Job: the 8-turn secondary of a flyback transformer at 100 kHz, carrying 2.9 A rms. Keep it under 3.5 A/mm².

It goes on over a taped layer. From the tube's axis, that layer reaches 5.9 mm to each side and above, and 6.5 mm below, with corners of 1.95 mm radius. The cheeks are 15.6 mm apart, and the winding must stay 2 mm from each for insulation. The core's legs stand 9 mm to each side of the axis, and later layers need 1.2 mm of that.

Both ends must leave at the same cheek, on the underside, in sleeves 1.4 mm across. Each end has two 0.8 mm pins to share. On the underside, outside the core, there is room for a build of 1.8 mm. Quantity: 1,000 a year.

Keeping 2 mm from each cheek leaves a winding 11.6 mm long. Both ends must come out at one cheek, so I wind two layers, out and back, with four turns in each.

The room at the sides is 9 - 5.9 - 1.2 = 1.9 mm. One round wire of 1 mm² is 1.13 mm thick, and two layers of it would not fit. Four enamelled copper strands of 0.56 mm, wound side by side, give 0.99 mm² and 2.9 A/mm². Sixteen strands abreast, at about 0.62 mm over the enamel, take 9.9 mm of the length.

Two layers build 1.3 mm at the sides and top, so the winding is 14.4 mm wide. On the underside I allow 1.5 mm, because the 1.4 mm sleeves leave there. The strands split two to a pin, since four would be too stiff to wrap round one.

CAD program (OpenSCAD, mm):

```openscad
// Secondary winding.

$fn = 96;

bobbin_len = 17.6;
bobbin_t = 1;
tube = 9.7;
tube_r = 0.9;
cheek_gap = bobbin_len - 2 * bobbin_t;
margin = 2;  // tapes run from cheek to cheek; each winding lies between a margin tape and a lead tape
coil_len = cheek_gap - 2 * margin;
builds = [0.9, 0.15, 1.3, 0.15, 0.9, 0.15];  // half the primary, tape, secondary, tape, half the primary, tape
pin_builds = [1.5, 0.15, 1.5, 0.15, 1.5, 0.15];  // on the pin side, outside the core, the coil swells over its leads; drawn so from cheek to cheek
n = 2;
length = coil_len;

function sum_first(values, count) =
    count == 0 ? 0 : values[count - 1] + sum_first(values, count - 1);

module rounded_rectangle(width, height, r) {
    offset(r = r)
        square([width - 2 * r, height - 2 * r], center = true);
}

// Outline of the coil over its first count layers
module coil_outline(count) {
    build = sum_first(builds, count);
    pin_build = sum_first(pin_builds, count);
    translate([0, (build - pin_build) / 2])
        rounded_rectangle(tube + 2 * build, tube + build + pin_build, tube_r + build);
}

rotate([90, 0, 90])
    linear_extrude(height = length, center = true)
        difference() {
            coil_outline(n + 1);
            coil_outline(n);
        }
```
